Design the plunger that locks the rotation of a hand-turned glass lifter at each quarter turn. Heights are from the face of the index plate that it enters.

- The index plate is 10 mm thick and lies below 0. Its holes are 14.5 mm, with a small chamfer.
- The housing has a 14 mm bore from 1.5 to 49.5 mm, then an 8.5 mm hole up to 53.5 mm.
- A spring, 13.4 mm outside and 10.2 mm inside, pushes from the step at 49.5 mm. It needs 31 mm of length when the lock is engaged.
- A fork with a 9 mm slot straddles the upper end and lifts a 2.5 x 20 mm spring pin, whose underside rests at 63.5 mm.

The lock carries 4.5 kN sideways. The pin must leave the plate completely, and its lift must end before the spring is crushed. It slides thousands of times in some dust. We need 120 a year.

Sideways load and wear meet on the same surface, so the pin is 42CrMo4, turned, induction hardened to 52 HRC on its thick part and ground. At 13.94 mm it slides in the 14 mm bore. Shear is 4.5 kN / 153 mm² = 29 MPa.

The tip reaches 9 mm into the plate and has a 1.5 mm lead to find the hole. The thick part ends at 18.5 mm, which leaves the spring its 31 mm. Above it a 9.6 mm collar guides the spring from inside. The collar ends 10.9 mm below the housing's step, so it stops the lift there. The tip is then 1.9 mm clear of the plate.

An 8 mm stem passes through the 8.5 mm hole and ends at 71.5 mm. Its 2.5 mm cross hole, for the spring pin, is under a third of the stem's diameter.

The model, in OpenSCAD:

```openscad
// Lock pin, tip down. The index plate's face is at z = 113.5, so take 113.5 mm off each z to get the brief's heights.

$fn = 96;

CHAMFER = 0.5;
LOCK_D = 14;
LOCK_TIP_Z = 104.5;
LOCK_SHOULDER_Z = 132;
LOCK_SEAT_Z = 163;
LOCK_STEM_D = 8;
LOCK_TOP_Z = 185;
LOCK_DOWEL = [2.5, 20];  // the cross pin is under a third of the stem
LOCK_LIFT = 10.9;
LOCK_COLLAR_D = 9.6;  // the collar ends the lift on the spring's seat
LEVER_AT = [-93, 177];

LOCK_DOWEL_Z = LEVER_AT[1] + LOCK_DOWEL[0] / 2;

r = LOCK_D / 2 - 0.03;
collar = LOCK_COLLAR_D / 2;
stem = LOCK_STEM_D / 2;
stop = LOCK_SEAT_Z - LOCK_LIFT;

// The half section of a round piece, from [radius, z] points.
module half_section() {
    polygon([
        [0, LOCK_TIP_Z],
        [r - 1, LOCK_TIP_Z],
        [r, LOCK_TIP_Z + 1.5],
        [r, LOCK_SHOULDER_Z],
        [collar + CHAMFER, LOCK_SHOULDER_Z],
        [collar, LOCK_SHOULDER_Z + CHAMFER],
        [collar, stop],
        [stem, stop],
        [stem, LOCK_TOP_Z - CHAMFER],
        [stem - CHAMFER, LOCK_TOP_Z],
        [0, LOCK_TOP_Z]
    ]);
}

difference() {
    rotate_extrude() half_section();
    translate([0, 0, LOCK_DOWEL_Z])
        rotate([0, 90, 0])
            cylinder(d = LOCK_DOWEL[0], h = LOCK_STEM_D + 2, center = true);
}
```
